- Gives the foot a clear step at the end of a pedal's pumping stroke: a sprung stop that yields when trodden harder.
- Datum: floor of a 17 mm blind pocket in an iron head.
- Guide: a bronze sleeve screwed into the pocket, 14.5 mm bore, from 6.5 to 18.5 mm. It must also hold the part down.
- Spring: 12 mm outside, 22.2 mm free, 55 N/mm, standing on the floor. The stop should yield from about 127 N.
- A 10 mm round steel arm meets the part 23.4 mm above the floor and pushes it down by up to 3 mm. It lands about 2 mm off the axis, and the part must not jam.
- Force: up to 292 N, 80,000 times. Greased, some dust.
- 4,000 a year.

Jamming is the danger, as the arm lands off the axis. The top is therefore a crown of 10 mm radius. Wherever the arm touches it, the force points to the crown's centre, which lies on the axis 13.4 mm above the floor, and 10.4 mm when pressed. Both are inside the guide, so the cap isn't tipped. At 2 mm off, the side force is 292 × 2/10 = 58 N.

The cap is a cup with the spring inside, which saves height. Its 3.5 mm top leaves the spring 19.9 mm, and 2.3 mm of compression at 55 N/mm gives the 127 N. The 12.5 mm bore clears the spring and leaves a wall of about 1 mm. A 16.6 mm rim catches under the sleeve and ends 3 mm above the floor, which is the travel.

It is turned from C45, hardened to 45 HRC against the arm's rubbing, ground where it slides, and phosphated.

The model, in FreeCAD:

```python
"""Release cap. Its top at z = 0."""

from math import sqrt
import FreeCAD as App
import Part
from FreeCAD import Vector

RUN = 0.05
CAP_TOP = 25.9
CAP_FLOOR = 2.5
CAP_TRAVEL = 3
CAP_D, CAP_T, CAP_BORE, CAP_RIM_D, CAP_RIM_T = 14.5, 3.5, 12.5, 16.6, 3.5
CAP_CROWN = 10  # the arm presses toward this sphere's centre, which lies on the cap's axis in the middle of its guide
CAP_L = CAP_TOP - CAP_FLOOR - CAP_TRAVEL
CAP_SAG = CAP_CROWN - sqrt(CAP_CROWN**2 - ((CAP_D - RUN) / 2) ** 2)

r, rim = (CAP_D - RUN) / 2, CAP_RIM_T - CAP_L

crown = Part.Arc(
    Vector(0, 0, 0),
    Vector(r / 2, 0, sqrt(CAP_CROWN**2 - (r / 2) ** 2) - CAP_CROWN),
    Vector(r, 0, -CAP_SAG),
).toShape()
sides = Part.makePolygon([
    Vector(r, 0, -CAP_SAG),
    Vector(r, 0, rim),
    Vector(CAP_RIM_D / 2, 0, rim),
    Vector(CAP_RIM_D / 2, 0, -CAP_L),
    Vector(0, 0, -CAP_L),
    Vector(0, 0, 0),
])
profile = Part.Face(Part.Wire([crown] + sides.Edges))

cap = profile.revolve(Vector(0, 0, 0), Vector(0, 0, 1), 360)
cap = cap.cut(Part.makeCylinder(CAP_BORE / 2, CAP_L - CAP_T, Vector(0, 0, -CAP_L)))

result = cap
Part.show(result)
```
